- Keeps the nut on a valve stem from turning, so that the springs under it stay loaded.
- Datum: the shoulder where the stem's square begins. The square is 10.94 mm across flats and goes on upwards.
- Nut: hexagon, 22 mm across flats, from 6.9 to 0.9 mm below the datum. It turns with the stem.
- A drive sleeve stands over the square from 1 mm above the datum and keeps this part from lifting.
- All around is a round opening of 31 mm.
- It is fitted by hand from above after the nut is set. Damp surroundings.
- 5,000 a year.

Nut and square turn together, so one piece that grips both is enough. It is a strip of 1 mm 304 sheet, punched and bent into a U; damp air doesn't harm it.

The top plate has a square hole of 11.34 mm, 0.4 mm wider than the stem's square. It just fills the 1 mm between shoulder and sleeve. Two legs stand 22.4 mm apart and reach 6 mm down, so they cover 5.1 mm of the nut's flats.

A hexagon and a square line up every 30°, so the nut never has to turn further than that to be locked.

The strip is 16 mm wide and 24.4 mm over the legs, 29.2 mm across its corners, which clears the 31 mm opening. The hole stays more than 4 mm from the bends, so bending doesn't distort it.

The part in build123d (millimetres):

```python
"""Lock saddle."""

from build123d import *

STEM_SQUARE = 11
NUT_FLATS = 22
SADDLE_W, SADDLE_H, SADDLE_T, SADDLE_PLAY, PUNCH_R = 16, 7, 1, 0.4, 0.5  # keys that nut to the stem's square
RUN = 0.06
CUT = Mode.SUBTRACT

span, hole = NUT_FLATS + SADDLE_PLAY, STEM_SQUARE - RUN + SADDLE_PLAY
with BuildPart() as saddle:
    with BuildSketch(Plane.YZ), Locations((0, -SADDLE_H)):
        RectangleRounded(span + 2 * SADDLE_T, 2 * (SADDLE_H + SADDLE_T), 2 * SADDLE_T)
        RectangleRounded(span, 2 * SADDLE_H, SADDLE_T, mode=CUT)
    extrude(amount=SADDLE_W / 2, both=True)
    split(bisect_by=Plane.XY.offset(SADDLE_T - SADDLE_H))
    with BuildSketch():
        RectangleRounded(hole, hole, PUNCH_R)
    extrude(amount=SADDLE_T, mode=CUT)

result = saddle.part
```
